The housing holds a bonded motor stator concentric with magnets that have no bearings of their own; the air gap is 0.5 mm. Distances run from its front end.

- Front: centres in a 62 mm H7 register, 1.5 mm deep, on the spindle block. The block has four M2.5 threads on a 55 mm circle, at 45°, 135°, 225° and 315°.
- Stator: 49.95 mm across, 17.5 to 32.5 mm, windings 46 mm across and 3.5 mm longer at each end. A groove at 0° must be held at 27 mm to fix its angle.
- Balance screws on a 40 mm collar, 5.5 mm back, must be reached from 0°.
- Two 3 mm pins on a 55 mm circle, at 110° and 250°, stand 24.5 mm out of the block and guide assembly.
- Rear: a sensor plate with a 49.9 mm pilot, 2 mm long, and a cover with a 60 mm bore, overlapping 3.5 mm. Two M2.5 screws at 90° and 270° hold the plate, and two at 165° and 345° hold the lid that closes the cover; all four are on a 55 mm circle and enter the housing by up to 7.5 mm.

Everything passes through a 70 mm hole. Torque 0.4 N m; 200 a year.

Concentricity comes first, so front register, rear spigot and stator seat are turned in one chucking, from 6061. Aluminium also carries the stator's heat away.

The bore is 47.5 mm up to a shoulder at 17.5 mm, where the stator stops, and 50 mm from there to the rear end at 35 mm. The smaller bore still clears the windings by 0.75 mm. The sensor plate's pilot uses the last 2 mm of the larger one.

A window 54° wide, open to the front and 16.5 mm long, gives access to the balance screws. A radial M2.5 set screw enters the stator's groove.

Four long M2.5 screws on the 55 mm circle hold the housing to the block. Their 2.9 mm holes leave about 1 mm of wall inside and out, so the circle has no room to move. The torque is only 0.4 / 0.0275 = 15 N there. The pin holes are 3.3 mm: that play is 0.15 mm a side, well inside the air gap as long as the housing is square. But the magnets reach back to 37.5 mm, so the stator meets them with only 4.5 mm of pin in the holes. Its front edge is then 13 mm beyond the pins' tips, and tilt can move it by 0.15 + 13 × 0.3 / 4.5 = 1.0 mm: the pins alone do not keep it off the magnets. Before the housing goes on, 0.3 mm plastic film must be wrapped once round the magnets; it is drawn out to the rear when the four screws are tight.

The part in FreeCAD (millimetres):

```python
"""Motor housing."""

import math
import FreeCAD as App
import Part
from FreeCAD import Vector

PITCH = {1.6: 0.35, 2: 0.4, 2.5: 0.45, 3: 0.5, 5: 0.8}
CLEAR = {1.6: 1.8, 2: 2.4, 2.5: 2.9, 4: 4.5}
DRILL_POINT = 140
EDGE = 0.3
LEAD_IN = 0.5
SLIP = 0.04
BLOCK_L = 60.5
SPIGOT_L = 5
SPIGOT_PLAY = 0.1
REGISTER_L = 1.5
GUIDE_HOLE_D = 3.3
GUIDE_HOLE_L = 25.5
GUIDE_ANGLES = (110, 250)
CAN_D, SEAM_S, WINDOW_S, WINDOW_ANGLE, CAN_BORE_D, LOCK_S = 62, 95.5, 80.5, 54, 47.5, 91
COVER_ID, CAN_SPIGOT_L, CAN_CIRCLE = 60, 3.5, 55
STATOR_S = 81.5
STATOR_D = 50
CAN_ANGLES, CLAMP_ANGLES, LID_ANGLES, END_TAP_L = (45, 135, 225, 315), (90, 270), (165, 345), 8.5
SPIGOT_S = BLOCK_L + SPIGOT_L
CAN_S = SPIGOT_S - REGISTER_L
CARRIER_S = SEAM_S + CAN_SPIGOT_L
CAN_L = CARRIER_S - CAN_S


def polar(d, angles):
    """Points on a circle of diameter d."""
    return [Vector(d / 2 * math.cos(math.radians(a)), d / 2 * math.sin(math.radians(a)), 0) for a in angles]


CAN_HOLES, CLAMP_HOLES, GUIDE_HOLES = (polar(CAN_CIRCLE, a) for a in (CAN_ANGLES, CLAMP_ANGLES, GUIDE_ANGLES))
LID_HOLES = polar(CAN_CIRCLE, LID_ANGLES)


def chamfered(corners):
    """The corners of a closed turned section as points in XZ, with their chamfers cut."""
    points, out = [Vector(c[0] / 2, 0, c[1]) for c in corners], []
    for k, corner in enumerate(corners):
        p = points[k]
        if len(corner) > 2:
            for q in (points[k - 1], points[(k + 1) % len(points)]):
                out.append(p + (q - p).normalize() * corner[2])
        else:
            out.append(p)
    return out


def turned(corners):
    """A turned piece, from half of its section revolved about Z."""
    points = chamfered(corners)
    section = Part.Face(Part.makePolygon(points + [points[0]]))
    return section.revolve(Vector(0, 0, 0), Vector(0, 0, 1), 360)


def drilled(d, depth, mouth_d=0, mouth_l=0, point=DRILL_POINT):
    """A blind hole that runs down from z = 0 to the drill's point, with a tapped or reamed mouth if given."""
    mouth = [(mouth_d, 0), (mouth_d, -mouth_l), (d, -mouth_l)] if mouth_d else [(d, 0)]
    return turned([(0, 0), *mouth, (d, -depth), (0, -depth - d / 2 / math.tan(math.radians(point / 2)))])


def tapped(d, depth):
    """A blind thread, drilled three pitches deeper."""
    return drilled(d - PITCH[d], depth + 3 * PITCH[d], d, depth)


def countersunk(d, size):
    """The chamfer at the mouth of a hole that runs down from z = 0."""
    r = d / 2 + size
    return Part.makeCone(0, r, r, Vector(0, 0, -r))


def on_rear(shape, z, points):
    """Copies of a shape on a face that looks rearward."""
    return [shape.translated(p + Vector(0, 0, z)) for p in points]


def on_front(shape, z, points):
    """Copies of a shape on a face that looks forward."""
    flipped = shape.rotated(Vector(0, 0, 0), Vector(1, 0, 0), 180)
    return [flipped.translated(p + Vector(0, 0, z)) for p in points]


def sector(inner_d, outer_d, start, end):
    """Part of a ring, between two angles."""
    inner, outer = (polar(d, (start, (start + end) / 2, end)) for d in (inner_d, outer_d))
    return Part.Face(Part.Wire([
        Part.Arc(*inner).toShape(),
        Part.makeLine(inner[2], outer[2]),
        Part.Arc(*reversed(outer)).toShape(),
        Part.makeLine(outer[0], inner[0]),
    ]))


CAN = [(CAN_BORE_D, 0, EDGE), (CAN_D - SLIP, 0, LEAD_IN), (CAN_D - SLIP, SEAM_S - CAN_S), (COVER_ID - SPIGOT_PLAY, SEAM_S - CAN_S), (COVER_ID - SPIGOT_PLAY, CAN_L, EDGE),
       (STATOR_D, CAN_L, LEAD_IN), (STATOR_D, STATOR_S - CAN_S), (CAN_BORE_D, STATOR_S - CAN_S)]

can = turned(CAN)
window = sector(CAN_BORE_D - 2, CAN_D + 2, -WINDOW_ANGLE / 2, WINDOW_ANGLE / 2)
can = can.cut(window.extrude(Vector(0, 0, WINDOW_S - CAN_S)))

holes = [Part.makeCylinder(CLEAR[2.5] / 2, CAN_L + 2, p - Vector(0, 0, 1)) for p in CAN_HOLES]
holes += on_rear(tapped(2.5, END_TAP_L), CAN_L, CLAMP_HOLES + LID_HOLES)
holes += on_front(drilled(GUIDE_HOLE_D, GUIDE_HOLE_L), 0, GUIDE_HOLES)
holes += on_front(countersunk(GUIDE_HOLE_D, EDGE), 0, GUIDE_HOLES)
holes.append(Part.makeCylinder(2.5 / 2, (CAN_D - STATOR_D) / 2 + 1, Vector(CAN_D / 2, 0, LOCK_S - CAN_S), Vector(-1, 0, 0)))
for hole in holes:
    can = can.cut(hole)

result = can
Part.show(result)
```
